A sensor mast stands on the sheet roof of a vehicle's cabinet, and the roof needs a solid seat beneath it. Positions are from the mast's axis.
- The mast's flange is 190 x 170 mm and 12 mm thick. Its four M12 screws stand at ±72 mm across and ±60 mm along the vehicle. They are 40 mm long, with 5 mm washers under their heads.
- Roof: 3 mm steel, lying directly on the seat. Up to 12 mm of packing may go between roof and flange.
- Frame: two 40 mm square tubes run across under the roof, tops level with the seat's. Their facing sides are 90 mm ahead of the axis and 88 mm behind it.
- Cables come down the mast through a 70 mm opening.
- The mast weighs about 25 kg, with its centre of mass about 0.9 m above the roof. It stops with the vehicle at up to 2.1 m/s², when the brakes fall in with no rack aboard.
- Nobody can hold a nut inside the cabinet. One per vehicle, 20 a year.

Three millimetres of roof can't hold a mast, so the seat bridges the two frame tubes and takes the screws itself. It is a flat plate of S355, 190 mm wide like the flange and 178 mm long, which just fills the space between the tubes and is welded to both.

Braking loads are tiny: 25 kg at 2.1 m/s² is about 53 N. At 0.9 m above the roof that tips the mast with 48 N m, which pulls about 200 N on each of two screws, 120 mm from the other pair. The thread decides the thickness. With no room for nuts, the M12 holes are tapped in the plate, and 12 mm gives them one full diameter of engagement with up to 8 mm of packing. With 12 mm of packing a 40 mm screw would hold by only 8 mm, so above 8 mm the screws must be M12 x 45. The holes' centres stay at least 28 mm from the welded edges and 23 mm from the free ones.

A 70 mm hole on the mast's axis passes the cables. Because the tubes aren't quite symmetrical about the mast, the plate's middle lies 1 mm ahead of this hole. It is laser-cut, then drilled and tapped.

The model, in OpenSCAD:

```openscad
// Mast seat.

$fn = 96;

HALF_L = 2060;
DUCT_HOLE = 70;
CAB_BACK_T = 2;
FRAME = [40, 40, 3];
UPRIGHT_Y = [-2730, -HALF_L - CAB_BACK_T - FRAME[0] / 2];
MAST_Y = -2190;
MAST_FLANGE = [190, 170, 12];
MAST_SCREWS = [for (u = [1, -1], v = [1, -1]) [u * 72, v * 60]];
MAST_RAIL_Y = -2300;


module rounded_rectangle(size, r) {
    offset(r = r)
        square([size[0] - 2 * r, size[1] - 2 * r], center = true);
}


module mast_seat() {
    linear_extrude(MAST_FLANGE[2])
        difference() {
            translate([0, (MAST_RAIL_Y + UPRIGHT_Y[1]) / 2 - MAST_Y])
                rounded_rectangle([MAST_FLANGE[0], UPRIGHT_Y[1] - MAST_RAIL_Y - FRAME[0]], 2);
            circle(d = DUCT_HOLE);
            for (p = MAST_SCREWS)
                translate(p)
                    circle(d = 12);
        }
}


mast_seat();
```
